- Last barrier at the end of a rail, one for each rail.
- Datum: end of the rail on its centre line, at the level of its underside. The rail is 40 mm square.
- Beyond the rail's end lies a flat steel face at datum level. It has two M10 tapped holes, 75 mm past the end: one on the rail's centre line, one 60 mm inward of it.
- What arrives: a powered carriage, whose front plate comes down to 66 mm above the datum beside the rail and pushes with 650 N on two stops; or a hand trolley, up to 2.2 t, whose wheel meets it 90 mm up.
- A hard knock from the trolley may bend it, but must not throw a wheel over it.
- Comes off for transport, with one spanner. Outdoors.
- Yearly need: 180.

It needs an upright face across the rail's end and a foot on the two threads: an angle. The trolley's wheel touches 90 mm up, so I take 100 x 100 x 10 mm, which stands 10 above that point. The foot points away from the track, so the upright closes right against the rail's end and the bolts stay clear of the wheels.

A length of 120 mm spans both holes, with 30 mm outside the rail's centre line. The carriage puts 325 N on each stop, about 15 MPa at the root of the upright and 19 MPa in the foot across its two holes, where 98 x 10 mm is left. That weakest section yields when the trolley's wheel pushes with roughly 4.5 kN.

A full trolley at walking pace exceeds that, and the angle as drawn does not hold it. At 1.4 m/s it brings about 1080 J to each stop; once yielded, the foot resists with only 0.58 kN m, so the angle folds flat and the wheel runs over it. A stiffer angle would only pass the knock on to its bolts. So the stop depends on the trolley's speed, and I ask the trolley's designer for a brake that acts by itself and holds the full trolley to 0.5 m/s against the push of two people, about 600 N. Each stop then takes about 140 J: the angle bends by some 14 degrees, holds the wheel and is replaced, and the rail is unhurt. Until the trolley has that brake, the stop does not meet the brief, and I do not release it for making.

Mild steel suits this, because it bends before it breaks. The angle is sawn, and two 11 mm holes are drilled in a jig. Paint keeps off the rust outdoors. Nothing is welded, so two M10 bolts release it.

The part in FreeCAD (millimetres):

```python
"""End stop. Its origin lies at the rail's end, level with the rail's underside, midway between the two holes: 30 inward of the rail's centre line. Y points away from the track."""

import FreeCAD as App
import Part
from FreeCAD import Vector

BOTH = (-1, 1)
CLEAR = {3: 3.4, 4: 4.5, 5: 5.5, 6: 6.6, 8: 9, 10: 11, 12: 13.5, 16: 17.5}  # clearance holes, ISO 273

TIE_IN = 75
TIE_BOLT_IN = 60
STOP, STOP_L = (100, 100, 10), 120


def angle_section(w, h, wall, x=0):
    points = [(0, 0), (w, 0), (w, wall), (wall, wall), (wall, h), (0, h), (0, 0)]
    return Part.Face(Part.makePolygon([Vector(x, y, z) for y, z in points]))


stop = angle_section(*STOP, x=-STOP_L / 2).extrude(Vector(STOP_L, 0, 0))
holes = [Part.makeCylinder(CLEAR[10] / 2, STOP[2], Vector(s * TIE_BOLT_IN / 2, TIE_IN, 0)) for s in BOTH]
stop = stop.cut(holes)

result = stop
Part.show(result)
```
